Design the wheel of a servo's third reduction, about 3.8:1. It also keeps its own shaft in place endways.

Heights are from the top of the bearing bridge. In that face is a slot 5.3 mm wide, open at one end, centred on the wheel's axis; the shaft comes up through it. Ten cut-down teeth on the shaft form a seat 3.212 mm across, from -1.0, where there is a shoulder, to 1.7; the top 0.3 mm of it is chamfered as a lead-in. Above, a fixed needle cup 4.6 mm across has its face at 1.9.

The driving pinion is 6.45 mm away: nine teeth, module 0.3, shift +0.45, tip diameter 3.48, from 0.1 to 1.75. The case wall is 5.4 mm from the axis.

Torque 0.2 N m at peak, 537 rpm, greased; 1,200 a year.

Thirty-four teeth give 3.8:1 with a tip diameter of 10.53 mm, which passes the case wall by 0.14 mm. The toothed disc is 1.55 mm thick and lies within the pinion's length.

That alone is a short grip for 0.2 N m. So a 5 mm hub reaches down into the slot to the shaft's shoulder, with 0.15 mm free on each side, and the seat becomes 2.7 mm long. Less the shaft's 0.3 mm chamfer and the bore's 0.1 mm one, the press fit grips over 2.3 mm. The bore is 3.20 mm, ground, for 0.012 mm of interference. Its grip should be proved with a torque test.

Two thin steps do the endways locating. A 6.3 mm collar is wider than the slot and runs 0.05 mm above its edges. A 4.4 mm boss on top stops 0.1 mm below the needle cup. The teeth touch neither.

The wheel is turned and hobbed from 16MnCr5, then case-hardened.

The part in CadQuery (millimetres):

```python
"""Third wheel. The hub's lower face lies on z = 0, which is -1.0 from the top of the bridge; the height constants count from 42.5 below that top."""

import math
import cadquery as cq

SEAM_CHAMFER = 0.1


class Gear:
    def __init__(self, module, teeth, shift, addendum, thinning):
        self.module = module
        self.teeth = teeth
        self.shift = shift
        self.addendum = addendum
        self.thinning = thinning


PRESSURE_ANGLE, DEDENDUM = 20, 1.25
THIN_SLOW = 0.008
WHEEL_3 = Gear(0.3, 34, -0.45, 1, THIN_SLOW)
STUB_3 = 3.2
HUB_3 = 5
COLLAR_3 = 6.3
BOSS_3 = 4.4
CEILING = 44.4
FLOAT = 0.1
HUB_STEP = 0.1
WHEEL_3_Z = (42.65, 44.2)
HUB_3_FOOT = 41.5


def involute(angle):
    return math.tan(angle) - angle


def tip_d(gear):
    return gear.module * (gear.teeth + 2 * (gear.shift + gear.addendum))


def root_d(gear):
    return gear.module * (gear.teeth + 2 * (gear.shift - DEDENDUM))


def base_d(gear):
    return gear.module * gear.teeth * math.cos(math.radians(PRESSURE_ANGLE))


def half_tooth(gear, d):
    """Half the angle that a tooth spans at a diameter."""
    flank = math.radians(PRESSURE_ANGLE)
    thick = gear.module * (math.pi / 2 + 2 * gear.shift * math.tan(flank)) - gear.thinning
    return math.degrees(thick / (gear.module * gear.teeth) + involute(flank) - involute(math.acos(base_d(gear) / d)))


def polar(radius, angle):
    return radius * math.cos(math.radians(angle)), radius * math.sin(math.radians(angle))


def stepped(foot, *rows):
    """The steps (diameter, from, to) of a shaft above its own foot, from rows (diameter, height of the step's top)."""
    heights = [foot, *[top for _, top in rows]]
    return [(d, low - foot, top - foot) for (d, top), low in zip(rows, heights)]


THIRD_WHEEL_STEPS = stepped(HUB_3_FOOT, (HUB_3, WHEEL_3_Z[0] - HUB_STEP), (COLLAR_3, WHEEL_3_Z[0]), (tip_d(WHEEL_3), WHEEL_3_Z[1]), (BOSS_3, CEILING - FLOAT))


def tooth_gaps(gear, low, top):
    """What the hob takes from a blank between two heights; one tooth stands on +x."""
    base_r, root_r, outer_r = base_d(gear) / 2, root_d(gear) / 2, tip_d(gear) / 2 + 0.01
    radii = [base_r + share * (outer_r - base_r) for share in (0, 0.1, 0.3, 0.6, 1)]
    side = [(r, half_tooth(gear, 2 * r)) for r in radii]
    near, far = [polar(r, a) for r, a in side], [polar(r, 360 / gear.teeth - a) for r, a in side]
    gap = (
        cq.Workplane("XY", origin=(0, 0, low))
        .moveTo(*near[0])
        .spline(near[1:], includeCurrent=True)
        .lineTo(*polar(outer_r + gear.module, 180 / gear.teeth))
        .lineTo(*far[-1])
        .spline(far[-2::-1], includeCurrent=True)
        .threePointArc(polar(root_r, 180 / gear.teeth), near[0])
        .close()
        .extrude(top - low)
        .val()
    )
    return cq.Workplane("XY").polarArray(0, 0, 360, gear.teeth).eachpoint(lambda loc: gap.moved(loc))


def turned(steps, bore_d, lead):
    """A stepped shaft with a bore right through; lead chamfers the bore's mouth at the foot."""
    outline = [(d / 2, z) for d, low, top in steps for z in (low, top)]
    bore = [(bore_d / 2, steps[-1][2]), (bore_d / 2, lead), (bore_d / 2 + lead, 0)]
    return cq.Workplane("XZ").polyline(outline + bore).close().revolve(360, (0, 0), (0, 1))


_, toothed_low, toothed_top = THIRD_WHEEL_STEPS[2]
wheel = turned(THIRD_WHEEL_STEPS, STUB_3, SEAM_CHAMFER).cut(tooth_gaps(WHEEL_3, toothed_low, toothed_top))

result = wheel
```
